A robot's forearm needs a body that joins its drives at the elbow. Take x forward along the forearm's axis, z up, and the elbow axis along y at x 0, z −55 mm: on it, a reducer (pilot 360, 24 M12 on 398) seats at y −140 and a motor (pilot 180, four M12 on 215) at y 165, joined by a 60 mm gear shaft. Three motors (pilot 130, four M10 on 165) seat at x −290, z −160, 0 and 160, and their 30 mm shafts converge through the body into a forearm tube at x 480 (bore 256, 20 M10 on 294). Two 45 mm stop buffers act at y −163, 268 from the elbow axis, at 10 and 86 degrees above forward; a guard (four M8 at y 118) and a hose saddle (M10 pairs at x −175, z 272 and x 385, z 162) also mount here. A feeler pin on the link that carries the elbow finds the joint's zero in a 90 degree notch on this body, at y −186, 252 from the elbow axis and 15 degrees above forward. The elbow sees 20 kN m at peak, the body is lifted by eyebolts, and 400 are needed a year.

The body rides on the arm, so its weight loads every joint below. I cast it in aluminium A356 in sand, since a hollow shape with this many faces needs cores, and 400 a year don't repay a steel mould.

The general wall is 14 mm. A closed oil room behind the reducer stands into the cavity and keeps its oil from the shafts. The gear shaft crosses between the middle and lower drive shafts and clears the middle one by 55 − 30 − 15 = 10 mm.

The reducer's 24 M12, at 60 kN each and a friction of 0.15, hold 43 kN m against the 20 kN m peak. Their threads are 25 deep, two diameters, because aluminium is soft.

A cast lug backs each buffer, tied to the reducer's seat by a web, so a stop's blow goes straight to the joint. Two M24 lifting threads, 48 deep, sit in faced bosses. Machined faces carry 3 mm of stock.

The part in FreeCAD (millimetres):

```python
"""Arm housing."""

import math
import FreeCAD as App
import Part
from FreeCAD import Vector

FOREARM_RISE = 55
STOCK = 3  # on cast faces that are machined
WIDE_SLIP = 0.14
PITCH = {8: 1.25, 10: 1.5, 12: 1.75, 18: 1.5, 24: 3}
NOTCH_DEPTH = 2.5


def plane(origin, x_dir, z_dir):
    x, z = Vector(*x_dir), Vector(*z_dir)
    return App.Placement(Vector(*origin), App.Rotation(x, z.cross(x), z, "ZXY"))


def on_x(x, way=1, y=0, z=0):
    return plane((x, y, z), (0, 1, 0), (way, 0, 0))


def on_y(y, way=1, x=0, z=0):
    return plane((x, y, z), (1, 0, 0), (0, way, 0))


def on_z(z, way=1, x=0, y=0):
    return plane((x, y, z), (1, 0, 0), (0, 0, way))


def shift(x, y, z=0):
    return App.Placement(Vector(x, y, z), App.Rotation())


def turn(axis, angle):
    return App.Placement(Vector(), App.Rotation(axis, angle))


def placed(shape, at):
    return shape.transformed(at.toMatrix())


def polar(r, angle, centre=(0, 0)):
    return centre[0] + r * math.cos(math.radians(angle)), centre[1] + r * math.sin(math.radians(angle))


def ring(d, count):
    return [polar(d / 2, 180 / count + k * 360 / count) for k in range(count)]


def grid(us, vs):
    return [(u, v) for u in us for v in vs]


def rectangle(u0, u1, v0, v1, r=0):
    return [(u0, v0, r), (u1, v0, r), (u1, v1, r), (u0, v1, r)]


def outward(at, r, angle):
    """A plane's own level, moved to a radius, with its x pointing outward."""
    return at * turn(Vector(0, 0, 1), angle) * shift(r, 0)


def facing(at, r, angle, way):
    """A plane through another's axis that faces round it, anticlockwise if way is 1."""
    return outward(at, r, angle) * turn(Vector(1, 0, 0), -90 * way)


MIDDLE = [(0, 0)]
MID_PILOT, MID_BACK, MID_CASE_RING = 360, 60, (398, 24, 12)  # the reducer; rings are circle, count, thread
BIG_MOTOR_PILOT, BIG_MOTOR_RING = 180, (215, 4, 12)
WRIST_MOTOR_PILOT, WRIST_MOTOR_RING = 130, (165, 4, 10)


def screw_ring(at, pattern, depth):
    circle, count, thread = pattern
    return at, ring(circle, count), thread, depth, "tap"


def oil_way(name, at, depth):
    """A plug's thread, and the drilling from there to the gears."""
    return {name: (at, MIDDLE, 18, 15, "tap"), f"{name} way": (at, MIDDLE, 12, depth, "drill")}


MOTOR_SIDE = 165
A3_FACE = 200
A3_STOPS, A3_STOP_RADIUS, A3_STOP_LUG, A3_STOP_FACE = ((10, 26), (86, 73)), 268, (240, 296), 186  # lugs on the arm housing, from the face that carries a buffer; their radii and height
A3_GAUGE = 252
A3_NOTCH = 15
ARM_REAR = -290
ARM_FRONT = 480
ARM_WALL = 14
MOTOR_PITCH = 160
ARM_ROWS = [(x, low, high, -far, near, n) for x, low, high, far, near, n in [
    (ARM_REAR - STOCK, -280, 250, 104, 104, 6), (-210, -304, 248, 108, 112, 5.5), (-100, -306, 230, 128, 116, 4.5), (20, -298, 200, 146, 118, 3.6),
    (150, -255, 172, 148, 122, 3), (300, -180, 153, 148, 140, 2.3), (390, -154, 149, 148, 147, 2), (465, -147, 147, 147, 147, 2)]]
FLANGE_RADIUS = 159
FLANGE_RING = (294, 20, 10)
A3_BUFFER = 45
LIFTING_AT, LIFTING_SPOTS = on_y(-122, -1, -212), [(0, 195), (0, -228)]  # for DIN 580 eyes
GUARD_Y = 118
GUARD_SCREWS = grid((-255, -195), (-200, 40))
SADDLE_REAR_Z, SADDLE_FRONT_Z = 272, 162


def on_a3(y, way):
    return on_y(y, way, 0, -FOREARM_RISE)


def round_a3(angle):
    (x, z), (u, w) = polar(236, angle, (0, -FOREARM_RISE)), polar(1, angle)
    return plane((x, -104, z), (0, 1, 0), (u, 0, w))


# round recesses and facings with their floors on the plane: plane, diameter, height, lead
ARM_SEATS = {
    "A3 seat": (on_a3(MID_BACK - A3_FACE, -1), 462, STOCK, 0),
    "A3 pilot": (on_a3(MID_BACK - A3_FACE + 24, -1), MID_PILOT, 24, 1),
    "A3 seal": (on_a3(-36, -1), 80, 8, 0.5),
    **{f"lifting face {k}": (LIFTING_AT * shift(*spot), 66, STOCK, 0) for k, spot in enumerate(LIFTING_SPOTS)},
    "stop faces": (on_a3(-A3_STOP_FACE, -1), 2 * A3_STOP_LUG[1] + 8, STOCK, 0),
    "A3 pad": (on_a3(MOTOR_SIDE, 1), 276, STOCK, 0),
    "A3 motor pilot": (on_a3(MOTOR_SIDE - 6, 1), BIG_MOTOR_PILOT, 6, 0.5),
    **{f"pilot {k}": (on_x(ARM_REAR + 6, -1, 0, k * MOTOR_PITCH), WRIST_MOTOR_PILOT, 6, 0.5) for k in (1, 0, -1)},
    "nose": (on_x(ARM_FRONT + 5), 324, STOCK, 0),
}

# plane, spots, diameter, depth, kind
ARM_HOLES = {
    "A3 ring": screw_ring(on_a3(MID_BACK - A3_FACE, -1), MID_CASE_RING, 25),
    "lifting": (LIFTING_AT, LIFTING_SPOTS, 24, 48, "tap"),
    **{f"buffer {face}": (facing(on_a3(A3_BUFFER / 2 - A3_STOP_FACE + 0.5, -1), A3_STOP_RADIUS, face, math.copysign(1, face - end)), MIDDLE, 12, 22, "tap") for face, end in A3_STOPS},
    **oil_way("A3 filler", round_a3(68), 62), **oil_way("A3 drain", round_a3(-70), 62),
    "A3 motor": screw_ring(on_a3(MOTOR_SIDE, 1), BIG_MOTOR_RING, 23),
    "guard": (on_y(GUARD_Y), [(x, -z) for x, z in GUARD_SCREWS], 8, 15, "tap"),
    **{f"motor {k}": screw_ring(on_x(ARM_REAR, -1, 0, k * MOTOR_PITCH), WRIST_MOTOR_RING, 21) for k in (1, 0, -1)},
    "flange": screw_ring(on_x(ARM_FRONT), FLANGE_RING, 22),
    "saddle rear": (on_z(SADDLE_REAR_Z, 1, -175), grid([0], (-30, 30)), 10, 18, "tap"),
    "saddle front": (on_z(SADDLE_FRONT_Z, 1, 385), grid([0], (-25, 30)), 10, 18, "tap"),
}


def directions(corners, k):
    """Unit vectors from a corner to the one before and the one after."""
    here = Vector(*corners[k][:2])
    return [(Vector(*c[:2]) - here).normalize() for c in (corners[k - 1], corners[(k + 1) % len(corners)])]


def corner_points(corners):
    """Each corner (u, v) or (u, v, r) as one point, or three (r > 0: an arc)."""
    out = []
    for k, corner in enumerate(corners):
        here, r = Vector(*corner[:2]), corner[2] if len(corner) > 2 else 0
        if not r:
            out.append([here])
            continue
        back, on = directions(corners, k)
        half = back.getAngle(on) / 2
        leg = r / math.tan(half)
        crown = here + (back + on).normalize() * (r / math.sin(half) - r)
        out.append([here + back * leg, crown, here + on * leg])
    return out


def outline(corners):
    """A face through corners, which may be rounded."""
    points, edges = corner_points(corners), []
    for here, following in zip(points, points[1:] + points[:1]):
        if len(here) == 3:
            edges.append(Part.Arc(*here).toShape())
        if (following[0] - here[-1]).Length > 1e-6:
            edges.append(Part.LineSegment(here[-1], following[0]).toShape())
    return Part.Face(Part.Wire(edges))


def sector(inner, outer, start, end):
    far = [Vector(*polar(outer, a)) for a in (start, (start + end) / 2, end)]
    near = [Vector(*polar(inner, a)) for a in (end, (start + end) / 2, start)]
    return Part.Face(Part.Wire([
        Part.Arc(*far).toShape(),
        Part.LineSegment(far[-1], near[0]).toShape(),
        Part.Arc(*near).toShape(),
        Part.LineSegment(near[-1], far[0]).toShape(),
    ]))


def inset(corners, by):
    """A convex outline, listed anticlockwise, moved inward."""
    out = []
    for k, (u, v, r) in enumerate(corners):
        back, on = directions(corners, k)
        half = back.getAngle(on) / 2
        move = (back + on).normalize() * (by / math.sin(half))
        out.append((u + move.x, v + move.y, max(r - by, 3)))
    return out


def slab(at, face, height):
    """Extrudes a face from a plane."""
    return placed(face.extrude(Vector(0, 0, height)), at)


def turned(profile, at=App.Placement()):
    """Revolves corners (radius, height) about a plane's normal."""
    face = outline(profile).rotated(Vector(0, 0, 0), Vector(1, 0, 0), 90)
    return placed(face.revolve(Vector(0, 0, 0), Vector(0, 0, 1), 360), at)


def sleeve(inner, outer, z0, z1, edge=0):
    """The profile of a tube or disc, by diameters; edge rounds its outer edges."""
    return [(inner / 2, z0), (outer / 2, z0, edge), (outer / 2, z1, edge), (inner / 2, z1)]


def pattern(profile, at, spots):
    """One revolved boss or hole at each spot of a plane."""
    one = turned(profile)
    return [placed(one, at * shift(*spot)) for spot in spots]


def bosses(at, spots, d, depth):
    """Drafted cast bosses with their tops on a plane."""
    return pattern([(0, -depth), (d / 2 + depth / 12, -depth), (d / 2, 0, 2), (0, 0)], at, spots)


def hole_profile(d, depth, kind):
    r = d / 2
    if kind == "drill":
        return [(0, -depth), (r, -depth), (r, 0.5), (0, 0.5)]
    core, deep = r - PITCH[d] / 2, depth + 3 * PITCH[d]
    point = core * math.tan(math.radians(20))
    return [(0, -deep - point), (core, -deep), (core, -depth), (r, -depth), (r, 0.5), (0, 0.5)]


def seat_profile(d, top, lead):
    r = d / 2
    mouth = [(r, top - lead), (r + lead + 0.5, top + 0.5)] if lead else [(r, top + 0.5)]
    return [(0, 0), (r, 0), *mouth, (0, top + 0.5)]


def spigot_profile(d, top, outer):
    """The room round a pilot that stands on the plane."""
    r = d / 2
    return [(r, 0), (outer / 2, 0), (outer / 2, top + 1), (r - 1.5, top + 1), (r, top - 0.5)]


def notch_tool(length):
    """The room that a 90 degree cutter sweeps."""
    flank = [(0, -NOTCH_DEPTH), (NOTCH_DEPTH + 0.5, 0.5)]
    at = on_x(-length / 2)
    vee = slab(at, outline([*flank, (-NOTCH_DEPTH - 0.5, 0.5)]), length)
    end = placed(outline([*flank, (0, 0.5)]), at).revolve(Vector(-length / 2, 0, 0), Vector(0, 0, 1), 180)
    return vee.fuse([end, end.rotated(Vector(0, 0, 0), Vector(0, 0, 1), 180)])


def slopes_through(points, first, last):
    """The derivatives at points, one parameter step apart, of the smooth cubic spline through them."""
    out, factors = [first], [0]
    for before, after in zip(points, points[2:]):
        factors.append(1 / (4 - factors[-1]))
        out.append(((after - before) * 3 - out[-1]) * factors[-1])
    out.append(last)
    for k in range(len(points) - 2, 0, -1):
        out[k] = out[k] - out[k + 1] * factors[k]
    return out


def spline(points, first, last):
    """A cubic spline through points at even parameters, with its end derivatives."""
    ways = [way * (1 / 3) for way in slopes_through(points, first, last)]
    count = len(points)
    inner = [(points[k] + ways[k]) * 2 - (points[k + 1] - ways[k + 1]) for k in range(1, count - 1)]
    poles = [points[0], points[0] + ways[0], *inner, points[-1] - ways[-1], points[-1]]
    curve = Part.BSplineCurve()
    curve.buildFromPolesMultsKnots(poles, [4] + [1] * (count - 2) + [4], [float(k) for k in range(count)], False, 3)
    return curve.toShape()


def section(x, y0, y1, z0, z1, power, slope):
    """The outline across x: y0 to y1 wide at height 0, z0 to z1 high. power: 2 an ellipse, 6 nearly square."""
    y, half, edges = (y0 + y1) / 2, (y1 - y0) / 2, []
    for high in (z1, z0):
        lean = min(slope * abs(high), 0.6 * half)
        fine = []
        for k in range(401):
            t = k * math.pi / 400
            rise = abs(math.sin(t)) ** (2 / power) if 0 < k < 400 else 0
            fine.append(Vector(x, y + (half - lean * rise) * math.copysign(abs(math.cos(t)) ** (2 / power), math.cos(t)), high * rise))
        run = [0]
        for a, b in zip(fine, fine[1:]):
            run.append(run[-1] + (b - a).Length)
        step = run[-1] / 12
        points = [fine[0]]
        for k in range(1, 12):
            s = run[-1] * k / 12
            i = max(j for j in range(400) if run[j] <= s)
            points.append(fine[i] + (fine[i + 1] - fine[i]) * ((s - run[i]) / (run[i + 1] - run[i])))
        points.append(fine[-1])
        first, last = (Vector(0, -lean, way * high).normalize() * step for way in (1, -1))
        slopes = slopes_through(points, first, last)
        ways = [first, *(Vector(slopes[k]).normalize() * step for k in (4, 8)), last]
        edges += [spline(points[4 * k:4 * k + 5], ways[k], ways[k + 1]) for k in range(3)]
    return Part.Wire(edges[:3] + edges[:2:-1])


def even(rows):
    """Rows at even steps, on curves that pass through the given ones and never overshoot them."""
    steps = [math.hypot(b[0] - a[0], max(abs(v - u) for u, v in zip(a[1:5], b[1:5]))) for a, b in zip(rows, rows[1:])]
    rates = [[(v - u) / h for u, v in zip(a, b)] for a, b, h in zip(rows, rows[1:], steps)]
    slopes = [rates[0], *([2 * p * q / (p + q) if p * q > 0 else 0 for p, q in zip(a, b)] for a, b in zip(rates, rates[1:])), rates[-1]]
    out, count = [], min(max(round(sum(steps) / 20), 16), 48)
    for i in range(count):
        s, k = i * sum(steps) / (count - 1), 0
        while k < len(steps) - 1 and s > steps[k]:
            s, k = s - steps[k], k + 1
        t, h = s / steps[k], steps[k]
        out.append([(1 + 2 * t) * (1 - t) ** 2 * a + t * (1 - t) ** 2 * h * p + t * t * (3 - 2 * t) * b + t * t * (t - 1) * h * q
                    for a, b, p, q in zip(rows[k], rows[k + 1], slopes[k], slopes[k + 1])])
    return out


def flowing(rows, wall=0, at=App.Placement(), draft=1.5):
    """A smooth loft along x through rows (x, y0, y1, z0, z1, n). With wall: the room inside."""
    if wall:
        inner = []
        for k, r in enumerate(rows):
            a, b = rows[max(k - 1, 0)], rows[min(k + 1, len(rows) - 1)]
            inner.append((r[0], *(r[i] + wall * math.hypot(1, (b[i] - a[i]) / (b[0] - a[0])) * (1 if i % 2 else -1) for i in range(1, 5)), r[5]))
        rows = inner
    rows = even(rows)
    near = [(rows[max(k - 1, 0)], rows[min(k + 1, len(rows) - 1)]) for k in range(len(rows))]
    steep = [min(math.hypot(1, max(abs(b[1] - a[1]), abs(b[2] - a[2])) / (b[0] - a[0])), 4) for a, b in near]
    wires = [section(*r, math.tan(math.radians(draft)) * s) for r, s in zip(rows, steep)]
    return placed(Part.makeLoft(wires, True, False, False, 8), at)


def reducer_room(pilot, depth):
    """The cored pocket under a reducer's seat, as a profile from the seat's face."""
    r = pilot / 2 - STOCK
    return [(0, -depth), (r - depth / 50, -depth, 5), (r, STOCK)]


ARM_PADS = [(on_z(SADDLE_REAR_Z), rectangle(-202, -148, -48, 48, 10)), (on_z(SADDLE_FRONT_Z), rectangle(355, 412, -45, 48, 10))]


def arm_skin():
    skin = flowing(ARM_ROWS, at=on_y(0, -1))
    skin = skin.fuse(turned([(0, -130), (231, -130), (226, STOCK), (0, STOCK)], on_a3(MID_BACK - A3_FACE, -1)))
    skin = skin.fuse(turned([(0, -70), (146, -70), (132, STOCK), (0, STOCK)], on_a3(MOTOR_SIDE, 1)))
    skin = skin.fuse(turned([(0, -50), (140, -50), (FLANGE_RADIUS, -30, 6), (FLANGE_RADIUS, 5 + STOCK), (0, 5 + STOCK)], on_x(ARM_FRONT)))
    skin = skin.fuse(bosses(LIFTING_AT * shift(0, 0, STOCK), LIFTING_SPOTS, 62, 45 + STOCK))
    for name, d, depth in (("guard", 30, 30), ("A3 filler", 34, 20), ("A3 drain", 34, 20)):
        at, spots = ARM_HOLES[name][:2]
        skin = skin.fuse(bosses(at, spots, d, depth))
    for angles in A3_STOPS:  # the stops' lugs, on webs from the reducer's seat
        skin = skin.fuse(slab(on_a3(-66, -1), sector(200, A3_STOP_LUG[1], *sorted(angles)), 72))
        skin = skin.fuse(slab(on_a3(-66, -1), sector(*A3_STOP_LUG, *sorted(angles)), A3_STOP_FACE + STOCK - 66))
    for at, pad in ARM_PADS:
        skin = skin.fuse(slab(at * shift(0, 0, STOCK), outline(pad), -46))
    return skin.removeSplitter()


def arm_rooms():
    rooms = flowing(ARM_ROWS[1:-1], ARM_WALL, at=on_y(0, -1))
    rooms = rooms.fuse(slab(on_x(ARM_REAR + 30), outline(rectangle(-82, 82, -262, 226, 45)), 60))
    rooms = rooms.fuse(turned([(0, 360), (133, 360), (127, 425), (122, 470), (122, ARM_FRONT + 30), (0, ARM_FRONT + 30)], on_x(0)))
    rooms = rooms.removeSplitter()
    rooms = rooms.cut(turned(sleeve(0, 380, 26, 150, 12), on_a3(0, -1)))  # the reducer's oil room stands into the housing
    rooms = rooms.cut(turned(sleeve(0, 440, 103, 150, 8), on_a3(0, -1)))
    rooms = rooms.cut(turned(sleeve(0, 262, 128, 170), on_a3(0, 1)))
    for name, d, depth in (("lifting", 54, 70), ("guard", 26, 28), ("saddle rear", 28, 32), ("saddle front", 28, 32), ("A3 filler", 32, 56), ("A3 drain", 32, 56)):
        at, spots = ARM_HOLES[name][:2]
        rooms = rooms.cut(pattern(sleeve(0, d, -depth, 0, 4), at, spots))
    for angles in A3_STOPS:
        rooms = rooms.cut(slab(on_a3(-106, -1), sector(210, A3_STOP_LUG[1] + 10, min(angles) - 3, max(angles) + 3), 60))
    rooms = rooms.fuse(turned([*reducer_room(MID_PILOT, 96), (MID_PILOT / 2 - STOCK, 20), (0, 20)], on_a3(MID_BACK - A3_FACE, -1)))
    rooms = rooms.fuse(turned(sleeve(0, 70, 0, 60), on_a3(0, -1)))
    rooms = rooms.fuse(turned([(0, 90), (122, 90), (122, MOTOR_SIDE - 15, 8), (85, MOTOR_SIDE - 15), (85, MOTOR_SIDE + 20), (0, MOTOR_SIDE + 20)], on_a3(0, 1)))
    at, spots = ARM_HOLES["A3 motor"][:2]
    rooms = rooms.cut(pattern(sleeve(0, 32, -31, 0, 4), at, spots))
    rooms = rooms.fuse(pattern(sleeve(0, 120, -20, 40), on_x(ARM_REAR), grid([0], (-MOTOR_PITCH, 0, MOTOR_PITCH))))
    return rooms.removeSplitter()


arm = arm_skin().cut(arm_rooms())
arm = arm.cut(slab(on_x(ARM_REAR, -1), outline(rectangle(-130, 130, -330, 330)), 10))
for at, pad in ARM_PADS:
    arm = arm.cut(slab(at, outline(inset(pad, -1)), 5))

seats = [turned(seat_profile(d, height, lead), at) for at, d, height, lead in ARM_SEATS.values()]
seats.append(turned(spigot_profile(256 - WIDE_SLIP, 5, 324), on_x(ARM_FRONT)))
arm = arm.cut(seats)

holes = []
for at, spots, d, depth, kind in ARM_HOLES.values():
    holes += pattern(hole_profile(d, depth, kind), at, spots)
arm = arm.cut(holes)

# a 90 degree zeroing notch
arm = arm.cut(placed(notch_tool(14), outward(on_a3(-A3_STOP_FACE, -1), A3_GAUGE, A3_NOTCH)))

result = arm
Part.show(result)
```
